A drone's motor needs a seat on top of the hollow plastic pod at the end of each arm.

- Datum: the motor's axis; x outward along the arm.
- Motor: foot 44 mm across with four M3 threads on a 25 mm circle, at 45 degrees to the arm. Four air slots, 13 x 6 mm, lie at radius 16 on and across the arm's line. The turning bell is 46 mm across. Its 4 mm shaft turns with it and ends level with the foot's underside.
- Pod: takes 2.9 mm tapping screws at (-19, ±20.7) and (28.5, 0). An upstanding lip begins at x = 34. At the inner end, the cap that clamps the arm's tube stands above the seat up to x = -25.1.
- The motor's three wires come up from the pod through the inner air slot.
- Loads: 26 N of thrust and 0.5 N m of torque, with vibration.
- The motor is cooled by air drawn through its foot.
- Eight a craft, 1,600 a year, dry outdoor use.

The motor's screws and the pod's screws sit on different patterns, and a flat plate joins them. I laser-cut it from 2 mm 7075-T6: metal under the motor keeps its screws tight where warm plastic would creep.

The outline is 49 mm wide and about 58 mm long. It narrows towards the outer end and stops 0.4 mm short of the pod's lip.

Four 13 x 6 mm slots repeat those of the motor's foot, so air passes straight through and the wires have their way up. The motor's 3.4 mm holes lie between the slots. There is also a 10 mm hole in the middle.

Under vibration, square edges on the inner slot could chafe through the wires' insulation, so that slot's edges are rounded to 0.5 mm on both faces after cutting. I've asked the wiring's designer for a braided sleeve, 0.5 mm thick, over the three wires where they pass the plate and the motor's foot, tied to them below the plate. Side by side in their sleeve, the three 2.8 mm wires take up 9.4 x 3.8 mm, which fits through the slot.

The three pod screws stand outside the bell. Even with 5.5 mm heads they clear its 23 mm radius by more than 2 mm, so the plate can be removed with the motor on it.

CAD program (CadQuery, mm):

```python
"""Motor plate."""

import cadquery as cq

M3_CLEAR = 3.4
POD_LIP = 34
BOSS_D = 6.4
BOSS_Y = 20.7
FLANGE_HALF = BOSS_Y + BOSS_D / 2 + 0.6
PLATE_SCREWS = [(-19, BOSS_Y), (-19, -BOSS_Y), (28.5, 0)]
MOTOR_PLATE_T = 2
MOTOR_PCD = 25
VENT_R, VENT_L, VENT_W = 16, 13, 6
WIRE_ROUND = 0.5  # on the edges that the motor's wires pass


def rounded(points, radius):
    return cq.Sketch().polygon(points + points[:1]).vertices().fillet(radius).reset()


corners = [(-24.6, FLANGE_HALF), (13, FLANGE_HALF), (POD_LIP - 0.4, 12.5)]
plate = (
    cq.Workplane("XY")
    .placeSketch(rounded([(x, -y) for x, y in corners] + corners[::-1], 4))
    .extrude(MOTOR_PLATE_T)
    .faces(">Z")
    .workplane(origin=(0, 0, 0))
    .hole(2 * 5)
    .polarArray(VENT_R, 0, 360, 4)
    .slot2D(VENT_L, VENT_W, 90)
    .cutThruAll()
    .polarArray(MOTOR_PCD / 2, 45, 360, 4)
    .hole(M3_CLEAR)
    .pushPoints(PLATE_SCREWS)
    .hole(M3_CLEAR)
)

# the wires come up through the inner slot, so it is rounded on both faces
wire_slot = cq.selectors.BoxSelector(
    (-VENT_R - VENT_W / 2 - 0.5, -VENT_L / 2 - 0.5, -1),
    (-VENT_R + VENT_W / 2 + 0.5, VENT_L / 2 + 0.5, MOTOR_PLATE_T + 1),
    boundingbox=True,
)
plate = plate.faces("|Z").edges(wire_slot).fillet(WIRE_ROUND)

result = plate
```
